This piece hangs a robot's outer arm on the elbow reducer. Datum: the reducer's output face, which looks down.

- Reducer: face 120 mm across; eight M10 threads, 20 mm deep, on a 76 mm circle; a centring recess of 40 mm, 6 mm deep; a 6 mm dowel hole at radius 46 mm, midway between two threads. An O-ring of 46 mm bore lies in the face.
- Grease comes down an 8 mm way in the middle. It must be let out below, and shut off again.
- Arm: its top plate, 12.7 mm thick with a 100 mm bore, has its upper face 33 mm under the datum.
- Screws are reached from below through a 96 mm opening.
- Loads: 3 kN m of tilt in a crash stop, 1 kN m of torque.

One per robot makes 100 a year.

Everything on this joint is round, so it is turned from S235 bar.

A 99.6 mm spigot, 12.7 mm long, drops into the arm's plate and is welded there. Above it the body is 120 mm across, like the reducer's face, and spans the 33 mm. Face and pilot are ground after welding, because they decide whether the arm hangs level. The pilot is 39.95 mm across and 5 mm high, so it cannot touch the recess's floor.

Eight 11 mm holes run right through for M10 × 60 screws, which reach 14 mm into the reducer. Tilt pulls the worst one with 4 × 3,000 / (8 × 0.076), about 19.7 kN. Their heads lie within 92 mm and so pass the opening.

A 6.8 mm hole leads the grease down the middle and ends in an M8 thread for a screw. A blind 6 mm hole takes the dowel.

The model, in OpenSCAD:

```openscad
// Elbow hub, the same way up as on the robot. Its origin is the middle of the spigot's lower end; the reducer's face, the datum, lies at z = HUB_H = 45.7.

$fn = 192;
eps = 0.01;

T13 = 12.7;
TAP_DRILL_M8 = 6.8;
CLEAR_M10 = 11;
PILOT_PLAY = 0.05;
WELD_GAP = 0.2;
HOUSING_Z = 1645;
RV_OUT = 20;
RV_SHAFT_PCD = 76;
RV_SHAFT_SCREWS = 8;
RV_SHAFT_PILOT = 40;
HEEL_TOP = 1592;
HUB_D = 120;
HUB_SPIGOT = 100;
HUB_TOP = HOUSING_Z - RV_OUT;
HUB_H = HUB_TOP - HEEL_TOP + T13;

function polar(r, angle) = [r * cos(angle), r * sin(angle)];

function circle_of(pcd, count, first = 0) =
    [for (k = [0 : count - 1]) polar(pcd / 2, first + 360 * k / count)];

function xy(corner) = [corner[0], corner[1]];

function toward(a, b, distance) = a + (b - a) / norm(b - a) * distance;

// Corners (r, z) of a turned section; a third number chamfers that corner.
function chamfered(section) =
    let (n = len(section))
    [for (k = [0 : n - 1])
        let (corner = section[k], here = xy(corner))
        each len(corner) > 2
            ? [toward(here, xy(section[(k + n - 1) % n]), corner[2]),
               toward(here, xy(section[(k + 1) % n]), corner[2])]
            : [here]];

// Holes that go down from z at each point.
module holes(points, z, d, depth) {
    for (p = points)
        translate([p[0], p[1], z - depth])
            cylinder(d = d, h = depth + eps);
}

// A round piece, from its half section.
module turned(section) {
    rotate_extrude()
        polygon(chamfered(section));
}

ELBOW_HUB = [
    [0, 0],
    [HUB_SPIGOT / 2 - WELD_GAP, 0, 1],
    [HUB_SPIGOT / 2 - WELD_GAP, T13],
    [HUB_D / 2, T13, 0.5],
    [HUB_D / 2, HUB_H, 1],
    [(RV_SHAFT_PILOT - PILOT_PLAY) / 2, HUB_H],
    [(RV_SHAFT_PILOT - PILOT_PLAY) / 2, HUB_H + 5, 1],
    [0, HUB_H + 5]
];
HUB_DOWEL = polar(RV_SHAFT_PCD / 2 + 8, 180 / RV_SHAFT_SCREWS);

module hub() {
    difference() {
        turned(ELBOW_HUB);
        holes(circle_of(RV_SHAFT_PCD, RV_SHAFT_SCREWS), HUB_H, CLEAR_M10, HUB_H + eps);
        holes([HUB_DOWEL], HUB_H, 6, 10);
        translate([0, 0, -eps])
            cylinder(d = 8, h = 13 + eps);  // grease outlet
        translate([0, 0, -eps])
            cylinder(d = TAP_DRILL_M8, h = HUB_H + 5 + 2 * eps);
    }
}

hub();
```
